Closing the gear room of a micro servo, this part also mounts it, guides its output and limits its travel. Heights are from the servo's base, x from its middle. It sits on a 23 x 12 mm case at 15.2, round a 21.36 x 10.36 mm spigot 0.5 mm high whose corners are cut away to a 1.5 mm radius round the screws, and is pulled down by four 1.2 mm screws at (±10.2, ±4.7) with tips at 19.8. The chassis face is at 18.3, with 2 mm screws at x = ±14.2. At x = 5.6 turn a 10.08 mm wheel (16.65 to 18.05) and the output: a 9.64 mm wheel (20.4 to 23.9), a 5 mm journal up to 26 in a groove 6.7 mm across with its floor at 22.9, and a 30° lug up to 24.55 that must stop 95° either side of +x. A 1 mm pin at x = -0.42 ends at 24.9; on it turn a 10.04 mm wheel (15.55 to 16.35) and a 9.45 mm one (18.4 to 20.1), whose 3.82 mm pinion ends at 23.9. Expect 46 N at the journal, 36 N at a stop, 50 °C and 1 m drops; 30,000 a year.

Bearing, stops, pin seat and mounting all have to line up, so they are one injection moulding in PA6-GF30. It parts under the ears, and one core forms the whole inside.

- **Bearing:** a ring 6.5 mm across hangs from the boss's ceiling into the wheel's groove. Its 5.06 mm bore is 2.7 mm long, so 46 N gives 3.4 MPa.
- **Stops:** two 20° blocks hang beside the ring and overlap the lug by 0.5 mm.
- **Pin:** a blind 1.01 mm hole under a small lobe holds its tip.
- **Room:** side walls are 0.8 mm. The end wall is hollowed to about 0.7 mm where the 10.08 mm wheel passes.
- **Ears:** 1.3 mm thick between sloping ribs 1.5 mm wide, which stiffen them in a drop. Holes of 2.5 mm let the chassis screws sit 0.25 mm off centre sideways. Holes of 3.8 mm would allow 0.9 mm, but a 2 mm screw's head is 4 mm across at most, so it would overlap them by 0.1 mm a side or less and could pull through. Here even a 3.8 mm head, fully off centre, overlaps by 0.4 mm and needs no washer.
- **Screws:** 0.95 mm pilots in corner columns give 4.6 mm of bite.

The roof also has a shallow label recess with a dimple.

The part in CadQuery (millimetres):

```python
"""Top cover."""

from math import cos, radians, sin, tan
import cadquery as cq

LENGTH, WIDTH, CORNER_R = 23, 12, 0.6
UPPER_SEAM = 15.2
ROOF = 21.5
DRAFT = 0.5
EDGE_R = 0.2
GEAR_WALL = 0.8
ROOF_WALL = 0.9
BOSS_WALL = 0.7
SMALL_LEAD_IN = 0.15
INSIDE_R = 0.25
DECK_TOP = 15.7
EAR_SPAN, EAR_UNDER, EAR_T, EAR_TAPER, EAR_TIP_R = 32.4, 18.3, 1.3, 0.15, 0.3
EAR_HOLE_PITCH, EAR_HOLE_D, EAR_MOUTH = 28.4, 2.5, 2.2  # small enough for a 2 mm screw's head to bear on the ear
RIB_W, RIB_TIP, RIB_BLEND_R, TAPER_BLEND_R = 1.5, 20, 5, 20
BOSS_D, BOSS_TOP, LOBE_D, LOBE_TOP = 11.5, 25.4, 6, 25.15
SHAFT_RING_D, SHAFT_RING_TOP, PIP_D = 6.7, 25.7, 2.2
LABEL_X, LABEL_L, LABEL_W, LABEL_R, RECESS_DEPTH = -7.2, 6.4, 9, 0.7, 0.2
DIMPLE_X, DIMPLE_D, DIMPLE_DEPTH = -6, 1, 0.35
STAGES = [(0.2, 8, 49), (0.25, 9, 39), (0.3, 10, 30), (0.4, 7, 23)]  # module, pinion, wheel
CENTRE_PLAY = 0.02
CENTRES = [module * (pinion + wheel) / 2 + CENTRE_PLAY for module, pinion, wheel in STAGES]
OUTPUT_X = 5.6
PIN_X = OUTPUT_X - CENTRES[-1]
GAP = 0.2
PIN_FLOAT, SHAFT_FLOAT = 0.1, 0.15  # end play over the gears on the pin; over the 10.08 mm wheel
SEAT_PLAY = 0.02
JOURNAL_PLAY = 0.06
FACE_A, FACE_B, FACE_C, FACE_OUT = 0.8, 1.4, 1.7, 3.5
DECK_RELIEF = 0.3
PIN_BOSS_H = 0.15
GEAR_A_Z = DECK_TOP - DECK_RELIEF + PIN_BOSS_H
GEAR_B_Z = GEAR_A_Z + FACE_A + PIN_FLOAT + GAP
GEAR_C_Z = GEAR_B_Z + FACE_B + SHAFT_FLOAT + GAP
OUTPUT_Z = GEAR_C_Z + FACE_C + PIN_FLOAT + GAP
GEAR_C_TOP = OUTPUT_Z + FACE_OUT
FINE_LEAD_IN = 0.1
PIN_D = 1
PIN_L = 12
PIN_Z = 12.9
PIN_HEADROOM = 0.1
JOURNAL_D = 5
TRAVEL = 95
LUG_ANGLE, STOP_ANGLE, STOP_GAP = 30, 20, 0.15
WHEEL_ROOM_D, BOSS_ROOM_D, LOBE_ROOM_D = 10.35, 10.1, 4.3
BEARING_RING_D, GROOVE_DEPTH, THRUST_PLAY = 6.5, 1, 0.1  # the cover's bearing reaches down into the wheel
SCREW_X, SCREW_Y = 10.2, 4.7
SCREWS = [(sx * SCREW_X, sy * SCREW_Y) for sx in (-1, 1) for sy in (-1, 1)]
SCREW_PILOT_D = 0.95
PILOT_DEPTH = 5.4
COLUMN_R = 1.4


def level(z):
    return cq.Workplane("XY", origin=(0, 0, z))


def room(length, width, column_r):
    """The inside of a case part: a rectangle less the four screw columns."""
    return cq.Sketch().rect(length, width).push(SCREWS).circle(column_r, mode="s").reset()


def rounded_rect(length, width, corner_r):
    return cq.Sketch().rect(length, width).vertices().fillet(corner_r).reset()


def sector(inner_r, outer_r, start, angle, plane):
    def at(r, degrees):
        return r * cos(radians(degrees)), r * sin(radians(degrees))

    middle, stop = start + angle / 2, start + angle
    return (
        plane.moveTo(*at(inner_r, start))
        .lineTo(*at(outer_r, start))
        .threePointArc(at(outer_r, middle), at(outer_r, stop))
        .lineTo(*at(inner_r, stop))
        .threePointArc(at(inner_r, middle), at(inner_r, start))
        .close()
    )


def bore(d, mouth, end, lead_in):
    """A round hole on the z axis from its chamfered mouth to its end."""
    way = 1 if end > mouth else -1
    return (
        cq.Workplane("XZ")
        .polyline([(0, mouth), (d / 2 + lead_in, mouth), (d / 2, mouth + way * lead_in), (d / 2, end), (0, end)])
        .close()
        .revolve(360, (0, 0, 0), (0, 1, 0))
    )


def drafted(outline, height, top_r):
    """A drafted boss or pocket whose top meets its walls in a radius."""
    return outline.extrude(height, taper=DRAFT).faces(">Z").edges().fillet(top_r)


def disc(d, x, z):
    return level(z).center(x, 0).circle(d / 2)


ceiling, boss_ceiling = ROOF - ROOF_WALL, BOSS_TOP - BOSS_WALL
thrust_z, pin_seat_z = GEAR_C_TOP - GROOVE_DEPTH + THRUST_PLAY, GEAR_C_TOP + PIN_FLOAT
tip, end = EAR_SPAN / 2, LENGTH / 2
slope = tan(radians(DRAFT))

# roof and ears, above the parting line
side = [(tip, WIDTH / 2 - EAR_TAPER), (end, WIDTH / 2), (-end, WIDTH / 2), (-tip, WIDTH / 2 - EAR_TAPER)]
plan = (
    cq.Sketch()
    .polygon([*side, *[(-x, -y) for x, y in side], side[0]])
    .vertices("not(<X or >X)")
    .fillet(TAPER_BLEND_R)
    .reset()
    .vertices("<X or >X")
    .fillet(EAR_TIP_R)
    .reset()
)
front = (
    cq.Sketch()
    .polygon([(-tip, EAR_UNDER), (tip, EAR_UNDER), (tip, RIB_TIP), (end, ROOF), (-end, ROOF), (-tip, RIB_TIP), (-tip, EAR_UNDER)])
    .vertices(">Y")
    .fillet(RIB_BLEND_R)
    .reset()
)
cover = (
    level(EAR_UNDER)
    .placeSketch(plan)
    .extrude(ROOF - EAR_UNDER, taper=DRAFT)
    .intersect(cq.Workplane("XZ").placeSketch(front).extrude(WIDTH, both=True))
)
cover = (
    cover.edges()
    .filter(lambda e: min(v.Z for v in e.Vertices()) > EAR_UNDER + EAR_T)
    .filter(lambda e: abs(e.Center().y) > 1 or abs(e.Center().x) > tip - 1)
    .fillet(EDGE_R)
)

# the ears lie between two sloping ribs
rib_h = ROOF - EAR_UNDER - EAR_T
between_l, between_w = EAR_SPAN - LENGTH, WIDTH - 2 * RIB_W
between_ribs = (
    level(ROOF)
    .rect(between_l, between_w)
    .workplane(offset=-rib_h)
    .rect(between_l - 2 * rib_h * slope, between_w - 2 * rib_h * slope)
    .loft(ruled=True)
)
for x in (-tip, tip):
    cover = cover.cut(between_ribs.translate((x, 0, 0)))
cover = cover.cut(level(EAR_UNDER).rarray(EAR_HOLE_PITCH, 1, 2, 1).circle(EAR_HOLE_D / 2).extrude(EAR_T))
cover = cover.cut(level(EAR_UNDER).rarray(EAR_SPAN, 1, 2, 1).rect(EAR_SPAN - EAR_HOLE_PITCH, EAR_MOUTH).extrude(EAR_T))

# skirt
skirt_h = EAR_UNDER - UPPER_SEAM
inset = skirt_h * slope
skirt_top = rounded_rect(LENGTH, WIDTH, CORNER_R)
skirt_foot = rounded_rect(LENGTH - 2 * inset, WIDTH - 2 * inset, CORNER_R - inset)
cover = cover.union(
    level(EAR_UNDER).placeSketch(skirt_top, skirt_foot.moved(cq.Location(cq.Vector(0, 0, -skirt_h)))).loft(ruled=True)
)

# lobe with a pip over the gear pin, boss with a ring round the output; they rise from the ceiling, since the roof falls away at its ends
for x, d, top in ((PIN_X, LOBE_D, LOBE_TOP), (PIN_X, PIP_D, BOSS_TOP), (OUTPUT_X, BOSS_D, BOSS_TOP), (OUTPUT_X, SHAFT_RING_D, SHAFT_RING_TOP)):
    foot_d = d + 2 * ROOF_WALL * slope
    cover = cover.union(drafted(disc(foot_d, x, ceiling), top - ceiling, EDGE_R))

# label recess with its dimple
cover = cover.cut(
    level(ROOF - RECESS_DEPTH).center(LABEL_X, 0).rect(LABEL_L, LABEL_W).extrude(RECESS_DEPTH).edges("|Z").fillet(LABEL_R)
)
dimple = bore(DIMPLE_D - 2 * SMALL_LEAD_IN, ROOF - RECESS_DEPTH, ROOF - RECESS_DEPTH - DIMPLE_DEPTH, SMALL_LEAD_IN)
cover = cover.cut(dimple.translate((DIMPLE_X, 0, 0)))

# gear room; the end wall is hollowed for the 10.08 mm wheel
gear_room = (
    room(LENGTH - 2 * GEAR_WALL, WIDTH - 2 * GEAR_WALL, COLUMN_R)
    .push([(OUTPUT_X, 0)])
    .circle(WHEEL_ROOM_D / 2)
    .reset()
    .clean()
)
cover = cover.cut(drafted(level(UPPER_SEAM).placeSketch(gear_room), ceiling - UPPER_SEAM, INSIDE_R))
for x, d, top in ((OUTPUT_X, BOSS_ROOM_D, boss_ceiling), (PIN_X, LOBE_ROOM_D, pin_seat_z)):
    cover = cover.cut(drafted(disc(d, x, ceiling - INSIDE_R), top - ceiling + INSIDE_R, INSIDE_R))

# bearing ring, pin seat and the two stops hang from the boss's ceiling
for x, d, z in ((OUTPUT_X, BEARING_RING_D, thrust_z), (PIN_X, PIP_D, pin_seat_z)):
    cover = cover.union(disc(d, x, z).extrude(boss_ceiling - z))
stop_z = GEAR_C_TOP + STOP_GAP
for start in (TRAVEL + LUG_ANGLE / 2, -TRAVEL - LUG_ANGLE / 2 - STOP_ANGLE):
    stop = sector(JOURNAL_D / 2, (BOSS_ROOM_D + GEAR_WALL) / 2, start, STOP_ANGLE, level(stop_z).center(OUTPUT_X, 0))
    cover = cover.union(stop.extrude(boss_ceiling - stop_z))

journal = bore(JOURNAL_D + JOURNAL_PLAY, thrust_z, SHAFT_RING_TOP, SMALL_LEAD_IN)
cover = cover.cut(journal.translate((OUTPUT_X, 0, 0)))
pin_seat = bore(PIN_D + SEAT_PLAY / 2, pin_seat_z, PIN_Z + PIN_L + PIN_HEADROOM, FINE_LEAD_IN)
cover = cover.cut(pin_seat.translate((PIN_X, 0, 0)))
pilot = bore(SCREW_PILOT_D, UPPER_SEAM, UPPER_SEAM + PILOT_DEPTH, SMALL_LEAD_IN)
for x, y in SCREWS:
    cover = cover.cut(pilot.translate((x, y, 0)))

result = cover
```
